- One of two bosses that hold a white plastic pod on the outside of a rotor guard.
- Guard: 31.75 mm aluminium tube, straight here, welded into the frame and painted later.
- Pod: 2.4 mm ASA shell. Its inside lies about 51.5 mm from the tube's centre line and slopes by about half a degree along the tube.
- The pod is held by an M5 × 10 screw over a 1.2 mm washer, and comes off for inspection.
- Load: the pod is the craft's widest point. Allow a 200 N push along the tube, at the skin.
- Outdoors, in showers.
- 20 a year.

The skin stands almost 36 mm off the tube, so the screw needs a post there. I saw it from 19 mm round bar in 6061, which welds to the guard.

One end is notched 0.4 mm over the tube's diameter, so it sits astride the tube and can be welded all round. The notch is tilted by the skin's half degree, so the other end lies flat against the shell and the screw pulls square.

A 200 N push at the skin bends the foot with 7.1 N m. On 677 mm³ that is about 10 MPa, against the 125 MPa that I allow beside a weld.

A 4.2 mm hole runs right through, and its outer 12 mm is tapped M5. The screw reaches 6.4 mm into it. I tap after welding, so that heat doesn't spoil the thread.

The model, in FreeCAD:

```python
"""Pod nose saddle."""

import FreeCAD as App
import Part
from FreeCAD import Vector

GUARD_TUBE = (31.75, 2.5)
NOTCH_PLAY = 25.4 / 64  # the hole saw is one size over the tube that it notches for
SEAM = 0.1  # root gap beside welded plates
SADDLE_D = 19.05
SADDLE_TAP = 12
POD_SADDLE = (51.51, -0.6)  # the height and slope of a pod's first saddle, square to the pod's skin


def rod(a, b, d):
    return Part.makeCylinder(d / 2, (b - a).Length, a, b - a)


def sleeve(bore, d, length, z=0):
    base = Vector(0, 0, z)
    return Part.makeCylinder(d / 2, length, base).cut(Part.makeCylinder(bore / 2, length, base))


def saddle_notch(tube_d, slope=0):
    middle = Vector(0, 0, SEAM - NOTCH_PLAY / 2)
    way = App.Rotation(Vector(0, 1, 0), slope).multVec(Vector(1, 0, 0))
    reach = way * (SADDLE_D * 0.7)
    return middle - reach, middle + reach, tube_d + NOTCH_PLAY


def saddle(tube_d, height, slope=0):
    """A boss that is welded on a tube, which lies along x, and carries a cover at that height on an M5 screw."""
    boss = sleeve(4.2, SADDLE_D, height - tube_d / 3, tube_d / 3)
    boss = boss.cut(rod(*saddle_notch(tube_d, slope)))
    return boss.cut(Part.makeCylinder(5 / 2, SADDLE_TAP, Vector(0, 0, height - SADDLE_TAP)))


result = saddle(GUARD_TUBE[0], *POD_SADDLE)
Part.show(result)
```
